Each corner post of a 1.7 m high wafer cleaning machine needs an end piece that takes its levelling foot. The post is 25 × 25 × 2 square tube in stainless steel 304, and its lower end is our zero height. The foot's M12 stud rises on the post's axis to 23 mm above zero. A lock nut, 18 across flats and 6 thick, tightens upward against your underside and must be reachable with a spanner from below the floor panel.

That panel is 12 thick with its top at zero, and is notched to leave 3 mm beside the post's inner faces. Flat cladding lies against the frame's outer faces, so nothing may stand out there.

Worst load: the machine, at its 200 kg limit, rocks on two diagonal feet, 200 × 9.81 / 2 = 980 N each. Water may drip on it. 600 a year.

The block has to carry 980 N from a post into an M12 stud, and bring the lock nut out below the floor panel.

It is sawn from 25 mm square bar of stainless 304, the post's own steel, so it welds on directly. At the post's width it stays flush under the cladding and keeps the 3 mm to the panel's notch. The weld bead is ground flush on the frame's outer faces, or it would hold the cladding off.

The height is 20 mm: 12 pass the panel and 8 stand below it, where a spanner reaches the nut. The thread hardly needs that length: 980 N / (π × 10.2 × 20) = 1.5 MPa in shear.

The M12 thread runs right through, so the stud can rise into the hollow post, which is 21 mm wide inside. It leaves 6.5 mm of steel on each side. The block is drilled and tapped after welding, so that the heat can't distort the thread.

CAD program (build123d, mm):

```python
"""Foot block. z = 0 is its underside; its top, at z = 20, meets the post's lower end, the brief's zero."""

from build123d import *

UP = (0, 0, 1)
TUBE = 25
FOOT_BLOCK_H = 20
FOOT_THREAD = 12


def at(point, way=UP, x_way=None):
    """The place at point whose z points along way."""
    return Plane(origin=point, x_dir=x_way, z_dir=way).location


def block(x, y, z, mode=Mode.ADD):
    """A box between the pairs x, y and z."""
    with Locations((min(x), min(y), min(z))):
        Box(*(abs(b - a) for a, b in (x, y, z)), align=Align.MIN, mode=mode)


def boss(diameter, length, starts=((0, 0, 0),), way=UP, mode=Mode.ADD):
    with Locations(*[at(p, way) for p in starts]):
        Cylinder(diameter / 2, length, align=(Align.CENTER, Align.CENTER, Align.MIN), mode=mode)


def drill(diameter, depth, starts=((0, 0, 0),), way=UP):
    boss(diameter, depth, starts, way, Mode.SUBTRACT)


def span(size):
    return -size / 2, size / 2


with BuildPart() as foot:
    block(span(TUBE), span(TUBE), (0, FOOT_BLOCK_H))
    drill(FOOT_THREAD, FOOT_BLOCK_H)

result = foot.part
```
